Below the pivot of a small metronome's pendulum hangs a fixed mass that sets the beat: 12.7 g, centred 24.6 mm from the pivot. It sits on the end of a steel strip 1 mm thick. The strip comes from above 3 mm wide and ends in a paddle 6 mm wide and 12 mm long, centred on the mass, with two 2.1 mm holes 3 mm above and below the centre. The pendulum swings over a dished ledge of 34.1 mm radius about the pivot and past a bridge that reaches 13.1 mm from it. A plate lies 5.9 mm behind the strip. The player sees it all the time and pushes it with a finger. 50,000 a year are needed, each of steady mass.

The mass must be dense, repeatable and good to look at, which points to die-cast zinc with satin chrome.

A round disc of the needed area would have a 10.5 mm radius and reach 35.1 mm from the pivot, into the ledge. So the outline is a lying slot, 24 × 17 mm and 6 mm thick, whose farthest point is 33.3 mm out.

The strip lies in a recess in the back, shaped like the paddle with 0.1 mm round it and a 4 mm channel upward. Everything opens to the back, so the die needs no slides; the draft is 1.5 degrees, and 1 degree on the pegs. Two cast pegs of 2 mm pass through the paddle's holes, and their ends are spun into 2.7 mm heads. The recess is 1.8 mm deep, so strip and heads, 1.6 mm together, stay below the back face.

CAD program (OpenSCAD, mm):

```openscad
// Bob. The origin is its centre, on the floor of the recess; the pivot lies 24.6 mm toward +y, and the front faces +z.

$fn = 96;

DRAFT = 1;
CAST_DRAFT = 1.5;
PLAY = 0.1;
ROD_T = 1;
PADDLE_W = 6;
BOB_W = 24;
BOB_H = 17;
BOB_T = 6;
BOB_CHANNEL_W = 4;
BOB_FRONT = 4.2;
BOB_EDGE_R = 0.4;
BOB_PEG_D = 2;
BOB_PEG_PITCH = 6;
// width and height of a spun head, in diameters of its peg
PEG_SPREAD = 1.35;
PEG_HEAD = 0.3;

eps = 0.01;

// A cast peg that points to -z, with its head or with the metal for it.
module peg(d, grip, staked) {
    length = staked ? grip + eps : grip + PEG_HEAD * d * pow(PEG_SPREAD, 2);
    mirror([0, 0, 1]) {
        translate([0, 0, -eps])
            cylinder(h = length + eps,
                     r1 = d / 2 + eps * tan(DRAFT),
                     r2 = d / 2 - length * tan(DRAFT));
        if (staked)
            translate([0, 0, grip])
                cylinder(h = PEG_HEAD * d, r = PEG_SPREAD * d / 2);
    }
}

// One round end of the block, drafted, with its front edge rounded.
module bob_end() {
    r = BOB_EDGE_R;
    arc_x = BOB_H / 2 - (BOB_T - r) * tan(CAST_DRAFT) - r / cos(CAST_DRAFT);
    steps = 16;
    rotate_extrude()
        polygon(concat(
            [[0, 0], [BOB_H / 2, 0]],
            [for (i = [0 : steps])
                let (a = CAST_DRAFT + (90 - CAST_DRAFT) * i / steps)
                [arc_x + r * cos(a), BOB_T - r + r * sin(a)]],
            [[0, BOB_T]]
        ));
}

module bob_block() {
    translate([0, 0, BOB_FRONT - BOB_T])
        hull()
            for (x = [-1, 1] * (BOB_W - BOB_H) / 2)
                translate([x, 0, 0])
                    bob_end();
}

staked = true;

cast_flare = BOB_T * tan(CAST_DRAFT);

// seat of the rod
module channel() {
    w = BOB_CHANNEL_W / 2;
    translate([0, BOB_H, 0])
        rotate([90, 0, 0])
            linear_extrude(BOB_H)
                polygon([
                    [-w, 0],
                    [-w - cast_flare, -BOB_T],
                    [w + cast_flare, -BOB_T],
                    [w, 0]
                ]);
}

paddle_w = PADDLE_W + 2 * PLAY;

module pocket() {
    hull()
        for (y = [-1, 1] * BOB_PEG_PITCH / 2)
            translate([0, y, -BOB_T])
                cylinder(h = BOB_T, r1 = paddle_w / 2 + cast_flare, r2 = paddle_w / 2);
}

module bob() {
    difference() {
        bob_block();
        pocket();
        channel();
    }
    for (y = [-1, 1] * BOB_PEG_PITCH / 2)
        translate([0, y, 0])
            peg(BOB_PEG_D, ROD_T, staked);
}

bob();
```
